- Closes a drone's nose from below against spray and dust; removable for service.
- Datum: middle of a crossbeam's underside; distances run forward from it.
- Crossbeam: 40 mm from front to back, with M4 threads 28 and 100 mm to each side. The inner two also hold a 130 g radar's bracket, under this part.
- Side beams at the crossbeam's ends: from 148 to 178 mm to each side, with their undersides level with the datum and their front ends 26 mm forward.
- Nose cover above: its rim lies 9 mm below the datum. Its outline passes 189 mm to each side from 32 to 66 forward, 125 at 107 and 80 at 153. In front the rim climbs from 118 forward to 153 forward and 46 mm above the datum.
- Camera looking out through the front: 104 × 38 mm, centred 36 mm above the datum.
- The radar's 3 mm lead passes down on the centre line, 73 forward, with a 12 mm plug.
- Sun, chemicals, hosing.
- 400 a year.

The tray has to follow the cover's rim all round, including the climbing front, and needs posts up to the crossbeam. A formed sheet would need those posts glued on. Moulding gives them in one piece, and ASA stands the sun.

The wall is 2.5 mm, and 2.8 to 3 mm in the sloping front. The floor lies 0.3 mm under the cover's rim, and the front slopes up along the cover's chin. Its outline stays about 1 mm inside the cover's. Behind the cover's side rim the tray steps in to 126 mm each side. The floor alone would leave its rear edge and both steps open 9.3 mm high under the beams, so a lip 9 mm high runs along them all. To bring the lip under the crossbeam, which reaches 20 mm either way from the datum, the floor ends 19 mm behind the datum and the steps' front edges lie 15 mm forward. The lip's ends pass under the side beams and turn forward inside the cover's sides, which they lap by at least 4 mm. The lip stops 0.3 mm short of the beams, so that the posts alone bear the screws' pull.

Four hollow posts reach the 11.8 mm from the floor's underside to the crossbeam. The screws, and the radar's bracket, therefore clamp the posts against the crossbeam and don't bend the floor. The posts are plastic and creep, so the screws' threads must be locked, by a dry patch: liquid threadlocker can crack ASA. A notch 116 mm wide clears the camera. A 16 mm hole takes a grommet, whose 13 mm opening passes the radar's plug. Round the 3 mm lead 5 mm would stay open to spray on every side, so a split EPDM bung fills it, 13.5 mm across with a 3 mm hole and a head below. It is pushed in from below once the radar's plug is through, and comes out before that plug is drawn back. Sides, lip and notch have 1.2° of draft.

The model, in CadQuery:

```python
"""Nose tray. Forward is -y and up is +z; the middle of the crossbeam's underside is at (0, -299, -30)."""

import math
import cadquery as cq

SIDES = (1, -1)


def sin(a):
    return math.sin(math.radians(a))


def tan(a):
    return math.tan(math.radians(a))


def mirrored(half):
    """A whole outline from its half at x > 0."""
    return [*half, *((-p[0], *p[1:]) for p in reversed(half) if p[0])]


def outline(points, level):
    """A flat wire at a height through (x, y) or (x, y, corner radius)."""
    corners = []
    for a, p, b in zip(points[-1:] + points[:-1], points, points[1:] + points[:1]):
        here = cq.Vector(p[0], p[1], level)
        if len(p) < 3 or not p[2]:
            corners.append((here, None, here))
            continue
        back = (cq.Vector(a[0], a[1], level) - here).normalized()
        on = (cq.Vector(b[0], b[1], level) - here).normalized()
        half = math.degrees(back.getAngle(on)) / 2
        run = p[2] / tan(half)
        corners.append((here + back * run, here + (back + on).normalized() * (p[2] / sin(half) - p[2]), here + on * run))
    edges = []
    for (start, middle, end), after in zip(corners, corners[1:] + corners[:1]):
        if middle is not None:
            edges.append(cq.Edge.makeThreePointArc(start, middle, end))
        if (after[0] - end).Length > 1e-6:
            edges.append(cq.Edge.makeLine(end, after[0]))
    return cq.Wire.assembleEdges(edges)


def inset(points, t):
    """The same outline, t further in."""
    turn = math.copysign(1, sum(a[0] * b[1] - a[1] * b[0] for a, b in zip(points, points[1:] + points[:1])))
    out = []
    for a, p, b in zip(points[-1:] + points[:-1], points, points[1:] + points[:1]):
        u = cq.Vector(p[0] - a[0], p[1] - a[1], 0).normalized()
        v = cq.Vector(b[0] - p[0], b[1] - p[1], 0).normalized()
        move = cq.Vector(-u.y - v.y, u.x + v.x, 0) * (turn * t / (1 + u.dot(v)))
        radius = [max(p[2] - t * math.copysign(1, u.cross(v).z * turn), 0.5)] if len(p) > 2 and p[2] else []
        out.append((p[0] + move.x, p[1] + move.y, *radius))
    return out


def drafted(points, start, end, draft):
    """A solid on an outline from one height to another; it narrows toward the end."""
    top = inset(points, abs(end - start) * tan(draft))
    return cq.Workplane(obj=cq.Solid.makeLoft([outline(points, start), outline(top, end)], True))


HINGE_Y = 259
BEAM_H = 60
BEAM_TOP = BEAM_H / 2
CROSS_FROM = 20
CROSS_TO = 60
CROSS_MID = HINGE_Y + (CROSS_FROM + CROSS_TO) / 2
TRAY_SCREW_X = 100
RADAR_SCREW_X = 28
COVER_DRAFT = 1.2
NOSE_RIM = -39
CHIN = ((-417, NOSE_RIM), (-452, 16))
TRAY_WALL, TRAY_HOLE_Y, PLUG_HOLE_D = 2.5, -372, 16  # a signal plug passes this hole and its grommet; a split bung then fills it round the lead
NOSE_TRAY_PLAN = mirrored([(79, -451), (125, -405), (188, -364, 6), (188, -314, 3), (126, -314, 6), (126, -280, 6)])
NOSE_TRAY_LIP = mirrored([(123, -283, 3), (123, -317, 9), (183, -317, 0.5), (183, -335), (185.5, -335), (185.5, -314.5, 3), (125.5, -314.5, 6.5), (125.5, -280.5, 5.5)])  # under the beams; its ends lap the cover's sides from within
NOSE_TRAY_SCREWS = [(sx * x, -CROSS_MID) for sx in SIDES for x in (TRAY_SCREW_X, RADAR_SCREW_X)]
NOSE_FLOOR = NOSE_RIM - 0.3 - TRAY_WALL
NOSE_TRAY_SIDE = [(-270, NOSE_FLOOR), (CHIN[0][0] - 1.9, NOSE_FLOOR), (CHIN[1][0] - 3.3, CHIN[1][1] - 1.3), (CHIN[1][0] - 0.4, CHIN[1][1] - 0.3), (CHIN[0][0] - 0.2, NOSE_RIM - 0.3), (-270, NOSE_RIM - 0.3)]


def make_nose_tray():
    floor = cq.Workplane("XY", origin=(0, 0, NOSE_FLOOR))
    tray = cq.Workplane("YZ").polyline(NOSE_TRAY_SIDE).close().extrude(200, both=True)
    tray = tray.intersect(drafted(NOSE_TRAY_PLAN, NOSE_FLOOR, 30, COVER_DRAFT))
    tray = tray.union(drafted(NOSE_TRAY_LIP, NOSE_FLOOR + 1, -BEAM_TOP - 0.3, COVER_DRAFT))  # the posts alone touch the beam
    notch = [(-58, -470, 5), (58, -470, 5), (58, -400, 5), (-58, -400, 5)]
    tray = tray.cut(drafted(notch, -16, 30, -COVER_DRAFT))
    tray = tray.cut(floor.center(0, TRAY_HOLE_Y).circle(PLUG_HOLE_D / 2).extrude(5))
    for x, y in NOSE_TRAY_SCREWS:
        post = cq.Solid.makeCone(4.9, 4.5, -BEAM_TOP - (NOSE_FLOOR + 1), cq.Vector(x, y, NOSE_FLOOR + 1))
        tray = tray.union(cq.Workplane(obj=post))
    return tray.cut(floor.pushPoints(NOSE_TRAY_SCREWS).circle(4.5 / 2).extrude(20))


result = make_nose_tray()
```
